Hot air leaves the end of a slide-in power module through a window in the sheet-steel rack beside it, and must not escape through the 1.7 mm gap between the two into the cool part of the cabinet. Measured back from the module's front and up from its underside, the module is 166 mm deep and 104 mm high, the window spans 10 to 160 mm back and 12 to 92 mm high, and the rack's face is flat from 5 to 168 mm back and up to 106 mm. A shelf lip already shuts the gap up to 11 mm high and the module's mounting ear shuts it in front; the module slides in and out from the front when it is changed, and the screws in its ears let it sit up to 0.25 mm to either side, so the gap can be 1.45 to 1.95 mm. With two modules in each of 3,000 chargers a year, 6,000 seals are needed.

Only the top and the back of the gap are open, so the seal is an L and not a full frame. Left open, those two sides would leak through about 1.7 × (161 + 82) = 410 mm².

The module rubs along the seal each time it is changed. Felt lets it slide, where soft foam would drag and tear. At 2 mm thick it would be pressed by 0.3 mm in the 1.7 mm gap, but by only 0.05 mm when the module sits 0.25 mm away from it. Felt and bent sheet vary by more than that, so the seal might not touch everywhere. The felt is therefore 2.5 mm thick, and is pressed by 0.55 to 1.05 mm; how hard the module then is to push has to be tried on the first rack.

Both arms are 6 mm wide. The upper one lies 94 to 100 mm high, above the window and below the module's top edge. The rear one lies 160 to 166 mm back, from the window's edge to the module's. The L starts 5 mm back, where the rack's face becomes flat, and its foot stops at 11.5 mm, just above the shelf's lip.

It is die-cut from self-adhesive felt and stuck to the rack, so it stays in place when a module comes out.

The model, in build123d:

```python
"""Module wiper. Shuts the gap between a module's outlet and the cheek, above and behind; its ear and the shelf's lip shut the other two sides."""

import math
from build123d import *

MODULE_D = 166
MODULE_H = 104
DUCT_SEAL_W = 6
WIPER_T = 2.5  # the gap that it is pressed into is 1.45 to 1.95
SHELF_LIP = 11


def figure(points, plane=Plane.XY):
    """A closed outline; a third number rounds its corner."""
    with BuildSketch(plane) as outline:
        corners = [p[:2] for p in points]
        area = sum(a[0] * b[1] - b[0] * a[1] for a, b in zip(corners, corners[1:] + corners[:1]))
        Polygon(*(corners if area > 0 else corners[::-1]), align=None)
        for radius in sorted({p[2] for p in points if len(p) == 3}):
            fillet([min(outline.vertices(), key=lambda v: math.dist((v.X, v.Y), p[:2])) for p in points if p[2:] == (radius,)], radius)
    return outline.sketch


back, top, foot = MODULE_D - DUCT_SEAL_W, MODULE_H - 4, SHELF_LIP + 0.5
with BuildPart() as wiper:
    extrude(figure([(5, top - DUCT_SEAL_W), (back, top - DUCT_SEAL_W, 2), (back, foot), (MODULE_D, foot), (MODULE_D, top, 2), (5, top)]), WIPER_T)

result = wiper.part
```
